Needed: the foot between a levelling mount and the sheet-steel tub on which a pump unit stands.

Heights are above the hall floor. The tub's underside is flat, 4 mm thick, and at 110 mm. It is closed, so nothing can be reached or tightened from above. Inside, a bearer 120 mm wide runs over the foot; it ends 50 mm short of the tub's side. The mount below has an upright M20 stud. Its lower nut ends at 30 mm and locks the height; the stud's end is at 78 mm. The tub's side is 101.5 mm outward from the stud's axis, and the foot may not stand out past it.

The worst foot carries 7.5 kN, and the pump shakes it all day. The floor may be wet. There are four in each unit, which makes 80 a year.

Nothing can be tightened from above, so I let the stud screw into the foot itself. A deep thread needs solid metal: a block of S235, 120 × 80 × 200 mm, sawn from flat bar, tapped in a jig and welded under the tub.

The 80 mm fill the height from the mount to the tub. The M20 thread is 56 mm deep. The stud enters by 48 mm, so it doesn't touch the bottom, and the mount's lower nut locks it against the pump's shaking.

The block is as wide as the bearer above it, 120 mm, and lies lengthwise under it. It spreads the load over the tub's thin floor where the bearer covers it, which is 151.5 mm of its length: 7,500/(120 · 151.5) = 0.41 MPa. With 100 mm to each side of the stud, it stays 1.5 mm inside the tub's edge.

It is powder-coated with the tub, and the thread is masked.

The part in CadQuery (millimetres):

```python
"""Unit foot. The mount's stud screws into it, and its lower nut locks the height.

The origin is the block's middle, 70 mm above the hall floor; y points up, and z runs along the bearer.
"""

import cadquery as cq

FOOT_W = 120
FOOT_H = 80
PITCHES = {20: 2.5}
MOUNT_STUD = 48
UNIT_FOOT_L = 200

# A tapped hole has its thread's diameter, with the core hole three pitches deeper.
d = 20
pitch = PITCHES[d]
depth = MOUNT_STUD + 8

result = (
    cq.Workplane("XY")
    .box(FOOT_W, FOOT_H, UNIT_FOOT_L)
    .faces("<Y")
    .workplane()
    .cboreHole(d - pitch, d, depth, depth + 3 * pitch)
)
```
